Four of these let a crane set a 2.5 t robot track on its floor.

Requirements, from a datum on the outer face of the bed's side beam:
- The beam is square steel tube. Its flat face runs from 68 mm below to 28 mm above the datum.
- Slings hang from a spreader and pull straight up. If the load rocks onto two lugs, each takes 12.3 kN.
- Shackle: 28 mm pin, 43 mm jaw, eyes 60 mm across.
- A painted sheet cover, 2 mm thick, lies against the beam from the datum upward. It has a notch 44 mm wide and 57 mm high round the lug. The shackle must not touch the cover.
- The lug stays on for life. 400 a year.

The pull is straight up, so a plate standing across the beam takes it on edge. It is 20 mm S235, laser-cut with its eye, and welded on. It leaves 12 mm each side in the cover's notch.

The eye is 32 mm for the 28 mm pin. Its centre stands 42 mm out, so a shackle eye of 30 mm radius clears the cover's face by 10 mm. Round the hole at least 26 mm of steel remains.

The lever of 42 mm bends the root: 12,300 × 42 / (20 × 96²/6) = 17 MPa over the 96 mm that touch the flat face. The foot reaches 72 mm down to use all of that face, and tapers to 22 mm there.

The weak direction is along the beam, where the plate bends flat. Slings spread from a single hook would pull that way, so the spreader is a condition of use.

The part in CadQuery (millimetres):

```python
"""Lifting lug, drawn lying flat: from the datum at the origin, x points out from the beam, y up and z along the beam."""

import math
import cadquery as cq

LUG_T = 20
LUG_R = 44
LUG_EYE = 32
LUG_OUT = 42
LUG_FOOT = 72


def polar(r, angle):
    return r * math.cos(math.radians(angle)), r * math.sin(math.radians(angle))


low = cq.Vector(LUG_OUT, 0) + cq.Vector(*polar(LUG_R, -55))

lug = (
    cq.Workplane("XY")
    .moveTo(LUG_OUT, LUG_R)
    .lineTo(0, LUG_R)
    .lineTo(0, -LUG_FOOT)
    .lineTo(22, -LUG_FOOT)
    .lineTo(low.x, low.y)
    .threePointArc((LUG_OUT + LUG_R, 0), (LUG_OUT, LUG_R))
    .close()
    .moveTo(LUG_OUT, 0)
    .circle(LUG_EYE / 2)
    .extrude(LUG_T)
)

result = lug
```
